Please design the upright plate that carries the roll servo under the deck of a teaching and research drone. The servo swings the battery from side to side, and students should be able to see it work.

All heights are below the deck's underside, on the craft's centre line. The output axis is at 14 mm. The servo's body, 22 mm high and 11 mm wide, has its middle at 19.5 mm; its lugs are 1.5 mm thick, with holes for M1.6 x 5 screws at 6.25 and 32.75 mm. Its lead leaves the body behind the lugs and must go in with it, plug and all. The plate stands against a clamp 39 mm wide and 6 mm high, which has two M2 threads at 3.8 mm, 9 mm either side of centre.

The servo stalls at 0.12 N m. Indoor use, 5 plates a year.

Clear acrylic keeps the servo in view, and a flat outline can be laser-cut without any tooling. The plate is 4 mm thick, so that the M1.6 screws get 3.5 mm of thread past the lugs. Those two holes are drilled and tapped after cutting.

A closed window would mean threading the lead and its plug through first. So the window is open at one side, and the servo slides in sideways with 0.2 mm of play round its body.

That leaves a C, whose one upright carries the lower lug. At stall the lugs see 120/26.5 = 4.5 N. At the top of the window this bends a section 7 mm wide by 24.5 mm × 4.5 N = 110 N mm, or about 3.4 MPa, which acrylic carries easily.

The plate is 26 mm wide at the clamp, for the two M2 clearance holes, and tapers to 19 mm at its foot, where there is less to carry.

The part in CadQuery (millimetres):

```python
"""Servo plate, seen from the servo's output side. x = 0 is the craft's centre line; y runs up from the floor, with the deck's underside at DECK_Z. The clamp lies against z = 0."""

import cadquery as cq

DECK_Z = 73
ROLL_Z = 59
M2_CLEAR = 2.2
M16 = 1.6
CLAMP_H = 6
PLATE_SCREW_Y, PLATE_SCREW_Z = 9, 69.2
DECK_ROUND = 2
SERVO_PLATE_T = 4
SERVO_PLATE_W, SERVO_PLATE_Z, SERVO_PLATE_WAIST = 26, 37.5, 19
SERVO_L = 22
SERVO_W = 11
SERVO_MID = 5.5
LUG_PITCH = 26.5
SERVO_PLAY = 0.2
PLATE_SCREWS = [(s * PLATE_SCREW_Y, PLATE_SCREW_Z) for s in (1, -1)]
ROLL_LUGS = [(0, ROLL_Z - SERVO_MID + s * LUG_PITCH / 2) for s in (1, -1)]

plate = (
    cq.Workplane("XY")
    .polyline([(s * w / 2, z) for s in (1, -1) for w, z in ((SERVO_PLATE_WAIST, SERVO_PLATE_Z), (SERVO_PLATE_W, DECK_Z - CLAMP_H), (SERVO_PLATE_W, DECK_Z))[::s]])
    .close()
    .extrude(SERVO_PLATE_T)
    .edges("|Z").edges("<Y")
    .fillet(DECK_ROUND)
    .copyWorkplane(cq.Workplane("XY"))
    # open at the -x side: the servo slides in with its lead behind the plate
    .moveTo(SERVO_W / 2 + SERVO_PLAY - SERVO_PLATE_W / 2, ROLL_Z - SERVO_MID)
    .rect(SERVO_PLATE_W, SERVO_L + 2 * SERVO_PLAY)
    .cutBlind(SERVO_PLATE_T)
    .copyWorkplane(cq.Workplane("XY"))
    .pushPoints(PLATE_SCREWS)
    .circle(M2_CLEAR / 2)
    .cutBlind(SERVO_PLATE_T)
    .copyWorkplane(cq.Workplane("XY"))
    .pushPoints(ROLL_LUGS)
    .circle(M16 / 2)
    .cutBlind(SERVO_PLATE_T)
)

result = plate
```
